Inside a small door lock, two posts per lock (120 a year) guide a sliding bolt, stop it at both ends of its stroke, and hold a cover plate parallel to the case plate. From the case plate's inner face, the bolt comes first, 4 mm thick with slots 5.4 mm wide, then a 3 mm tumbler that pivots on one post in a 5.1 mm bore; a key bit reaching up to 7.3 mm must turn under the cover, and the wooden stile begins at 12.5 mm. Both plates are 2 mm steel with 3.1 mm holes for the posts, 42 mm apart and countersunk at 90° to 4.7 mm on the case's outer side; that side must be smooth, the bolt strikes the post with up to 60 N, and a 40 N pull on the key presses the cover outward 22 mm to one side of the line through both posts, and 26 mm along it from the farther post.

The post is an axle, a stop and a spacer at once, so I turn it from S235 with a shoulder at each end. The body is 5 mm in diameter to suit slot and bore. It is 7.8 mm long, which leaves 0.8 mm over bolt and tumbler and 0.5 mm over the key's bit.

A 3 mm spigot at each end passes through its plate and is riveted over. At the case it fills a countersink and finishes flush. At the cover it forms a head 4.6 mm wide and 1.2 mm high, which ends 11 mm from the case plate and stays clear of the stile.

The bolt's blow is small: 60 N over a 3 mm spigot is 8.5 MPa in shear. The off-centre pull on the cover matters more. It bends the spigots of the post nearer the key with up to 40 × 22 × 26 / 42 = 545 N mm, or 206 MPa of the steel's 235.

The model, in CadQuery:

```python
"""Lock post. Riveted over the cover too."""

import cadquery as cq

SHEET = 2
POST_D = 5
POST_L = 7.8
SPIGOT = 3
POST_HEAD = 4.6
POST_HEAD_H = 1.2
POST_SINK = 4.7


def turned(*profile):
    """A solid of revolution, from radii and heights."""
    return (
        cq.Workplane("XZ")
        .polyline([(0, profile[0][1]), *profile, (0, profile[-1][1])])
        .close()
        .revolve(360, (0, 0, 0), (0, 1, 0))
    )


def stud(spigot, sink, *body):
    """Stands on its shoulder, with its spigot riveted flush into the case's plate."""
    return turned(
        (sink / 2, -SHEET),
        (spigot / 2, (sink - spigot) / 2 - SHEET),
        (spigot / 2, 0),
        *body,
    )


top = POST_L + SHEET

result = stud(
    SPIGOT,
    POST_SINK,
    (POST_D / 2, 0),
    (POST_D / 2, POST_L),
    (SPIGOT / 2, POST_L),
    (SPIGOT / 2, top),
    (POST_HEAD / 2, top),
    (POST_HEAD / 2, top + POST_HEAD_H),
)
```
